- Job: a hand-turned screw that stays in place while it moves something else. One design serves two places on a wearable hip frame: the frame's width and the back pad.
- Datum: the face on the knob's side of a bearing 24 mm long, with a 6.1 mm hole.
- Width: drives an M6 nut 16 mm long, whose near face moves from 30 to 42 mm from the datum.
- Back pad: drives an M6 thread 7.4 mm long, which starts between 26.6 and 42.6 mm from the datum. In front of that thread is a recess 12 mm across and 2.6 mm deep, which comes right up to the bearing.
- Knob: plastic, with a hole 8.9 mm across and 6.5 mm deep.
- Load: 250 N along the axis, pushing the screw back toward its knob.
- Room: nothing beyond 55 mm from the datum.
- Worn against the body, so it meets sweat.
- 20 a year.

The screw has to turn without travelling, and 250 N try to push it out toward the knob. A 9 mm head stops it one way. The other way, a clip sits in a groove 5 mm across, 24.2 mm from the head. The groove is 0.75 mm wide and the clip 0.7 mm thick, which leaves 0.25 mm of end play. The groove's shoulder has 8.6 mm²; even if the clip covers only half of it, 250 N make 58 MPa.

The clip fits inside the pad's recess. The thread starts at 26.5 mm, just before the pad's own thread at its closest. It ends at 50 mm, level with the pad's thread at its farthest. There the width nut still holds about 7 mm of thread.

Stainless 303 turns cleanly. It resists sweat less well than 304, and salt can pit it in time, also inside the bearing, where no cloth reaches. So the steel should change to 316, which cuts more slowly but stands salt better; the shape stays. The thread is cut first, close to the collet, because the bar is slender; journal and head follow against the tailstock. The head is 7 mm long, which keeps the knob 0.5 mm off the bearing, and is knurled to grip the knob's 8.9 mm hole.

The model, in CadQuery:

```python
"""Adjusting screw."""

import cadquery as cq

CLIP_GROOVE, CLIP_SLOT = 5, 0.75  # DIN 6799 size 5
GUIDE_W = 24
SCREW_D = 6
KNURL_D = 9
KNURL_L = 7
SCREW_L = 50


END_PLAY = 0.2
SCREW_GROOVE = GUIDE_W + END_PLAY
ADJUSTING_SCREW = [(KNURL_D / 2 - 0.5, -KNURL_L), (KNURL_D / 2, 0.5 - KNURL_L), (KNURL_D / 2, 0), (SCREW_D / 2, 0), (SCREW_D / 2, SCREW_GROOVE),
                   (CLIP_GROOVE / 2, SCREW_GROOVE), (CLIP_GROOVE / 2, SCREW_GROOVE + CLIP_SLOT), (SCREW_D / 2, SCREW_GROOVE + CLIP_SLOT),
                   (SCREW_D / 2, SCREW_L - 0.7), (SCREW_D / 2 - 0.7, SCREW_L)]

screw = (
    cq.Workplane("XZ")
    .polyline([(0, -KNURL_L), *ADJUSTING_SCREW, (0, SCREW_L)])
    .close()
    .revolve(360, (0, 0), (0, 1))
)

result = screw
```
